The ailerons and elevator of a drone hang on small pin hinges with barbed legs, bonded into a thin spar. The spar is too thin to hold a whole leg. This part backs it up from inside the wing or tail.

- Leg: 4.8 mm in diameter, reaching 21 mm in from the spar's outer face.
- Spar: 6 mm thick wood, with a 5 mm hole for the leg.
- Space between the skins: at least 17 mm high.
- Load: about 15 N a hinge at top speed, reversing with every control movement, plus engine vibration.
- It sits in a closed box and can't be reached again.
- Thirteen per aircraft, 520 a year.

After 6 mm of spar, 15 mm of leg is left over, so the block is 15 mm long and the leg is held along its full length.

A 12 x 12 mm section leaves 3.5 mm of wood round the hole at its thinnest and still fits between the skins. Spruce is light, takes epoxy well and matches the wooden spar. The blocks are sawn from planed strip, so the grain runs along the leg.

Each is drilled through in a jig at 5 mm, the same as the spar. That leaves 0.1 mm round the leg for epoxy, which also fills the barbs. The bonded wall of the hole is about 235 mm², so 15 N loads it by less than 0.1 MPa. The end face is glued to the spar, and no screw is needed that could work loose out of reach.

The part in FreeCAD (millimetres):

```python
"""Hinge block. Behind a thin spar, it holds the rest of a hinge's leg."""

import FreeCAD as App
import Part
from FreeCAD import Vector

PLY = 6
HINGE_GAP = 3
HINGE_HOLE = 5
HINGE_LEG = 24
HINGE_BLOCK = 12


def bore(shape, place, d, depth):
    """A hole from a place, against its z."""
    return shape.cut(Part.makeCylinder(d / 2, depth, place, Vector(0, 0, -1)))


HINGE_BLOCK_L = HINGE_LEG - HINGE_GAP - PLY

block = Part.makeBox(HINGE_BLOCK, HINGE_BLOCK, HINGE_BLOCK_L,
                     Vector(-HINGE_BLOCK / 2, -HINGE_BLOCK / 2, 0))
block = bore(block, Vector(0, 0, HINGE_BLOCK_L), HINGE_HOLE, HINGE_BLOCK_L)

result = block
Part.show(result)
```
